Rollers in a crossed roller bearing rub on each other unless something keeps them apart. This small spacer does that, one in each gap.

- Thirty-six rollers, 5 mm in diameter and 4.8 mm long, stand on a 66 mm circle, 10° apart. Their axes lean 45° in and out by turns, so neighbours cross at right angles.
- The spacer sits midway between two rollers and travels with them in a square raceway, 5 mm across its flats and standing on a corner.
- It must fit every gap, either way round, and let grease through.
- It only guides; the rollers carry the load.
- 54,000 a year.

At 54,000 a year a mould pays, and PA6 slides quietly on steel in grease.

Neighbouring rollers are 66 × sin 5° = 5.75 mm apart at their centres, which leaves 0.75 mm between them. The web is 0.7 mm, so the ring of spacers is nearly full but not tight.

The pad is 4.7 mm square, 0.3 mm less than the raceway, for moulding scatter and swelling. The rollers hold it on the straight line between their centres, 33 × (1 − cos 5°) = 0.13 mm inside their circle, so it is 0.06 mm clear of the inner flanks and 0.24 mm of the outer ones. It can thus grow 0.12 mm across before it rubs, enough for 0.05 mm of scatter and the 1% or so (0.05 mm) that PA6 swells in ordinary air. It is 2 mm thick at most. Each face has a hollow seat of 2.5 mm radius, the two at right angles. Because the rollers stand on a circle, their axes tilt 3.5° against the pad; each seat falls away both ways by that angle, so one shape fits every gap.

A 1.6 mm hole passes grease. One corner is clipped 2.5 mm from the centre, and the gate's stub stands there, clear of the raceway.

CAD program (FreeCAD, mm):

```python
"""Separator. A square pad that fills the raceway's section, with a grease hole and a seat for a roller on each face.
Each seat falls both ways from the middle by the rollers' tilt, so that one pad fits every place in the ring."""

import math
import FreeCAD as App
import Part
from FreeCAD import Vector

LEAD_IN = 0.5
ROLLER_D = 5
ROLLERS = 36
SEPARATOR_W, SEPARATOR_H, SEPARATOR_WEB, SEPARATOR_HOLE = 4.7, 2, 0.7, 1.6
SEPARATOR_FLAT = 2.5  # from its centre to the clipped corner, where the gate's vestige stands clear of the raceway
ROLLER_STEP = 360 / ROLLERS
SEAT_TILT = ROLLER_STEP / 2 / math.sqrt(2)  # of a roller's axis against the separator beside it

reach = (ROLLER_D + SEPARATOR_WEB) / 2
separator = Part.makeBox(SEPARATOR_W, SEPARATOR_W, SEPARATOR_H,
                         Vector(-SEPARATOR_W / 2, -SEPARATOR_W / 2, -SEPARATOR_H / 2))
corners = [e for e in separator.Edges if e.BoundBox.ZLength > SEPARATOR_H / 2]
separator = separator.makeFillet(LEAD_IN, corners)
separator.rotate(Vector(0, 0, 0), Vector(0, 0, 1), -45)

hole = Part.makeCylinder(SEPARATOR_HOLE / 2, 2 * SEPARATOR_H, Vector(0, 0, -SEPARATOR_H))
clip = Part.makeBox(SEPARATOR_W, SEPARATOR_W, 2 * SEPARATOR_H,
                    Vector(SEPARATOR_FLAT, -SEPARATOR_W / 2, -SEPARATOR_H))
separator = separator.cut(hole).cut(clip)

for lean in (90 - SEAT_TILT, 90 + SEAT_TILT):
    for z, angle in ((reach, -45), (-reach, 45)):
        flat, rise = math.sin(math.radians(lean)), math.cos(math.radians(lean))
        turn = math.radians(angle)
        axis = Vector(flat * math.cos(turn), flat * math.sin(turn), rise)
        roller = Part.makeCylinder(ROLLER_D / 2, 2 * SEPARATOR_W, Vector(0, 0, z) - axis * SEPARATOR_W, axis)
        separator = separator.cut(roller)

result = separator.removeSplitter()
Part.show(result)
```
